- Closes the underside of a small servo, keeps dust out and takes heat from the circuit board through a soft pad.
- Datum: middle of the underside, x toward the lead, z up. The case above starts at z 1.6 and is 34 x 15 with ends bowed to R40.
- The case's opening is 31.4 x 12.6, its corners cut along x + y = 19 and rounded to 2.1.
- Four M1.6 x 3 screws at x ±15.2, y ±6, heads 2.8 across and 0.85 high, into 3 mm of thread.
- Motor tags reach down to z 1.2 and need an insulating film 0.2 thick under them.
- A rubber grommet crosses the wall at the lead end: neck 4.8 wide and 2.5 high when free, to be squeezed to 2.2 between z 1.3 and the top of the case's notch at z 3.5; inner flange 6 wide.
- The servo drops through a 34.5 x 15.5 opening.
- Quantity: 3,000 a year.

The cover must spread heat and match an anodised case, so it is milled from 6061-T6: the outside first, then the tray with light cuts in soft jaws.

The floor is 0.8 thick. That leaves 0.4 under the motor's tags, enough for the film and 0.2 of air. A lip 0.7 wide rises 0.6 into the case's opening with 0.05 play a side. It locates the cover and makes dust turn a corner.

The screw heads lie in open corner pockets 0.8 deep, with 0.8 of metal left under them. A 3 mm screw then has 2.2 mm in its thread, 1.4 diameters. The heads stand 0.05 proud of the underside.

At the lead end, wall and lip are cut down to z 1.3, so that closing the cover squeezes the grommet. The outer lower edge has a 0.4 bevel.

CAD program (CadQuery, mm):

```python
"""Bottom cover."""

import math
import cadquery as cq

case_l = 34
case_w = 15
end_bow, corner_r = 40, 1
cover_h = 1.6
cover_bevel = 0.4
screw_clear_d = 1.7
screw_x, screw_y = 15.2, 6
nook_r = 1.5
cover_nook_depth = 0.8
case_screws = [(a * screw_x, b * screw_y) for a, b in ((1, 1), (-1, 1), (-1, -1), (1, -1))]
gear_gap = 0.2
bay_l, bay_w, bay_corner, bay_r = 31.4, 12.6, 19, 2.1
cover_floor_z, lip_h, lip_w, lip_play = 0.8, 0.6, 0.7, 0.05
lead_z = 2.4
grommet_w = 6
notch_w = 4.8
notch_h = 2.2
notch_z = lead_z - notch_h / 2


def level(z):
    return cq.Workplane("XY", origin=(0, 0, z))


def plan(height):
    """Straight sides between two bowed ends."""
    x, y = case_l / 2, case_w / 2
    corner_x = x - end_bow + math.sqrt(end_bow**2 - y**2)
    return (
        level(0)
        .moveTo(-corner_x, -y)
        .lineTo(corner_x, -y)
        .threePointArc((x, 0), (corner_x, y))
        .lineTo(-corner_x, y)
        .threePointArc((-x, 0), (-corner_x, -y))
        .close()
        .extrude(height)
        .edges("|Z")
        .fillet(corner_r)
    )


def nooks(depth):
    """The four corner pockets that the screw heads lie in."""
    return (
        level(0)
        .rarray(2 * (screw_x + nook_r), 2 * (screw_y + nook_r), 2, 2)
        .rect(4 * nook_r, 4 * nook_r)
        .extrude(depth)
        .edges("|Z")
        .fillet(nook_r)
    )


def bay_plan(z, height, inset=0):
    """The middle case's opening; its corners are cut back to leave metal for the screws."""
    corners = level(z).polygon(4, 2 * (bay_corner - inset * math.sqrt(2))).extrude(height)
    return (
        level(z)
        .rect(bay_l - 2 * inset, bay_w - 2 * inset)
        .extrude(height)
        .intersect(corners)
        .edges("|Z")
        .fillet(bay_r - inset)
    )


def lip_gap_plan(z, height):
    """Room in the cover for the grommet's inner flange."""
    return (
        level(z)
        .center(bay_l / 2 - 5 / 2, 0)
        .rect(5, grommet_w + 2)
        .extrude(height)
        .edges("|Z")
        .fillet(1.3)
    )


cover = (
    plan(cover_h)
    .faces("<Z")
    .edges()
    .chamfer(cover_bevel)
    .cut(nooks(cover_nook_depth))
    .cut(level(0).pushPoints(case_screws).circle(screw_clear_d / 2).extrude(cover_h))
)

# Locating lip, open at the grommet
cover = (
    cover.union(bay_plan(cover_h, lip_h, lip_play))
    .faces(">Z")
    .edges()
    .chamfer(gear_gap)
    .cut(bay_plan(cover_floor_z, cover_h + lip_h, lip_play + lip_w))
    .cut(level(notch_z).center(bay_l / 2, 0).rect(4, notch_w).extrude(notch_h))
    .cut(lip_gap_plan(notch_z, notch_h))
)

result = cover
```
